Putty that rests on the drum's floor sets there. Design the wiping blade that an arm drags round it at 62 rpm.

Radii are from the drum's axis and heights from its flat steel floor. A post of radius 57 stands in the middle, and the wall is at 293. The blade is clamped upright between two steel plates that span radii 66 to 278 and start at height 12; the shorter plate ends at 41. Four screws hold it, at radii 88, 144, 200 and 256, height 25. Each runs in a steel sleeve of 10 mm diameter and 7 mm length. The blade stands parallel to a radius, with its front face about 34 mm ahead of it. The radii given for plates and screws, and for the blade itself, are measured along that radius.

It must touch the floor along its whole length and be reset as it wears by up to 5 mm. Water, alkali and sand. Two per machine, 400 a year.

A wiper that touches everywhere has to give, so this is EPDM sheet, which stands water and alkali. It is 8 mm thick. The sleeves are 7 long, so the screws squeeze the rubber by 1 mm and then stop on steel.

The blade runs from radius 60 to 288. Since it stands ahead of the radius, its outer corner really passes at 290, 3 mm from the wall. It is 44 mm high, with 12 mm free below the plates to bend, and is set with its edge pressed 0.2 mm on the floor.

Four upright slots, 10 mm wide, let it move 5 mm down as it wears and 2 mm up for setting. The blade's lower corners are square. Rounded by 3 mm like the upper ones, they would leave about 2 mm at each end clear of the floor. Even so, a ring about 8 mm wide round the middle post and one of 3 mm along the wall stay unswept.

The outline is flat, so a steel-rule die cuts blade and slots in one stroke. Such a die is cheap enough for 400 a year.

The part in build123d (millimetres):

```python
"""Floor scraper."""

import math
from build123d import *

CUT = Mode.SUBTRACT
TOP_Z = 826
MAT_T = 4
FLOOR_T = 3
DRUM_Z = TOP_Z + MAT_T
FLOOR_Z = DRUM_Z + FLOOR_T
SCRAPER_T = 8
SCRAPER_SLEEVE_D = 10
SCRAPER_SET, SCRAPER_PRESS = (2, 5), 0.2  # each blade slides 2 in and 5 out on its slots, and is clamped with its edge pressed on the drum
FLOOR_RUBBER = (60, 288, FLOOR_Z - SCRAPER_PRESS, 877)
FLOOR_SCREWS = [(r, 858) for r in (88, 144, 200, 256)]


def polar(r, angle):
    return r * math.cos(math.radians(angle)), r * math.sin(math.radians(angle))


edges = FLOOR_RUBBER
t = SCRAPER_T
hole = SCRAPER_SLEEVE_D
screws = FLOOR_SCREWS
toward = -90

r0, r1, z0, z1 = edges
with BuildPart() as plate:
    with BuildSketch() as outline:
        with Locations(((r0 + r1) / 2, (z0 + z1) / 2 - FLOOR_Z)):
            Rectangle(r1 - r0, z1 - z0)
        fillet(outline.vertices().group_by(Axis.Y)[-1], 3)  # the lower corners stay square, so that the edge wipes to its ends
        with Locations(*[(r, z - FLOOR_Z) for r, z in screws]):
            if toward is None:
                Circle(hole / 2, mode=CUT)
            else:
                with Locations(polar((SCRAPER_SET[0] - SCRAPER_SET[1]) / 2, toward)):
                    SlotCenterToCenter(sum(SCRAPER_SET), hole, rotation=toward, mode=CUT)
    extrude(amount=t)

result = plate.part
```
